The rod of a balancing cylinder pulls on a robot's arm with up to 46 kN. We need the end fitting that joins the rod to its pivot bearing.

Datum: the pivot's axis and the bearing's mid-plane. The spherical bearing's outer ring is 62 mm in diameter and 22 mm wide, and must sit centred on that plane. The 25 mm rod ends in a shoulder 60 mm from the axis; beyond it come a 4 mm neck and 22 mm of M20 x 1.5 thread.

The fitting works in a slot in the arm. The slot's sides lie 26 mm from the mid-plane on one side and 33 mm on the other, and its end wall is 67 mm from the axis. The rod swings as the arm moves. Outdoor-type dirt, no washing. We build 300 a year.

S355 plate is strong enough here and is milled to shape in few set-ups. The body is 44 mm thick, which leaves 4 mm to the nearer side of the slot.

Round the bearing the outside radius is 42 mm, so the wall is 11 mm. Both walls together have at least 2 x 11 x 44 = 968 mm², which means an average of at most 48 MPa under 46 kN and leaves room for the bending in a loaded ring. From there the outline tapers to a flat end, 36 mm wide, on which the rod's shoulder bears.

The bearing's bore is 0.03 mm under size for a press fit. It stops at a shoulder with a 57 mm hole through it, placed so that the ring lies exactly central. The M20 x 1.5 thread runs from the flat end into the bore, 29 mm on, so the rod's tip stays 3 mm clear of the bearing.

CAD program (CadQuery, mm):

```python
"""Rod eye."""

import math
import cadquery as cq

PIVOT_GRIP = 0.03
LEAD = 0.5  # lead-in chamfer
ROD_EYE_W = 44
ROD_EYE_R = 42
ROD_EYE_NECK = 60
PIVOT_D = 62
PIVOT_W = (28, 22)
PIVOT_SHOULDER = 57
ROD_THREAD = (20, 1.5, 26)


def polar(r, angle, centre=(0, 0)):
    return centre[0] + r * math.cos(math.radians(angle)), centre[1] + r * math.sin(math.radians(angle))


def eye_outline(r, neck, half):
    """An eye round the origin that tapers to a flat end at x = neck."""
    touch = math.degrees(math.atan2(half, neck) + math.acos(r / math.hypot(neck, half)))
    return (
        cq.Workplane("XY")
        .moveTo(*polar(r, touch))
        .threePointArc((-r, 0), polar(r, -touch))
        .lineTo(neck, -half)
        .lineTo(neck, half)
        .close()
    )


# The pivot bore stops at a shoulder, with a smaller way through below it
eye = (
    eye_outline(ROD_EYE_R, ROD_EYE_NECK, 18)
    .extrude(ROD_EYE_W / 2, both=True)
    .faces(">Z")
    .workplane(origin=(0, 0, 0))
    .cboreHole(PIVOT_SHOULDER, PIVOT_D - PIVOT_GRIP, (ROD_EYE_W + PIVOT_W[1]) / 2)
    .faces(">Z")
    .edges("%CIRCLE")
    .edges(cq.selectors.RadiusNthSelector(0))
    .chamfer(LEAD)
)

# Rod thread, from the flat end into the bore
rod_thread = (
    cq.Workplane("YZ", origin=(ROD_EYE_NECK, 0, 0))
    .circle(ROD_THREAD[0] / 2)
    .extrude(-(ROD_EYE_NECK - PIVOT_D / 2 + 3))
)

result = eye.cut(rod_thread)
```
